A small lamp carriage hangs on the two edges of a curved aluminium strip, with two rollers on each edge. Design the roller.

- The strip is 3 mm thick. Its edges have 0.3 mm chamfers at 45 degrees, and the rollers must run on these and guide the carriage in both directions.
- The axle is a hardened 6 mm shoulder screw with a shoulder 10 mm long. Its centre is 6.7 mm from the strip's edge.
- A rack stands on the strip, 11.7 mm from the nearest axles.
- Load: under 20 N in use, about 60 N when someone knocks the lamp.
- The carriage moves at 22 mm/s, a few times an hour. The lamp can heat it to about 120 °C.
- 120 a year.

At 22 mm/s the roller turns about once in two seconds, and 60 N on a 6 x 9.8 mm bore is 1 MPa. A plain bore on the hardened screw is enough, without ball bearings. Brass runs well on steel and stands the heat; acetal would soften near 120 °C.

A 90 degree vee matches the chamfers and holds the strip both sideways and up and down. Its root is flat, 12 mm in diameter and 1 mm wide. The strip's flat edge is 2.4 mm wide, so it can't reach the bottom and the load stays on the chamfers.

The outside diameter of 18 mm leaves 2.7 mm to the rack. The length of 9.8 mm gives 0.2 mm of end play on the shoulder. Everything is turned from bar, and the bore is reamed to 6.03 mm.

The part in CadQuery (millimetres):

```python
"""Track roller."""

import cadquery as cq

TRACK_ROLLER = (18, 9.8)
TRACK_VEE = (12, 1)
TRACK_PIN = (6, 10)


def turned(*profile):
    """Half section through (radius, z) points, revolved about Z."""
    return cq.Workplane("XZ").polyline(profile).close().revolve(360, (0, 0, 0), (0, 1, 0))


r, end, root, half, bore = TRACK_ROLLER[0] / 2, TRACK_ROLLER[1] / 2, TRACK_VEE[0] / 2, TRACK_VEE[1] / 2, TRACK_PIN[0] / 2 + 0.015
mouth = half + r - root
roller = turned((bore, -end), (r, -end), (r, -mouth), (root, -half), (root, half), (r, mouth), (r, end), (bore, end))

result = roller
```
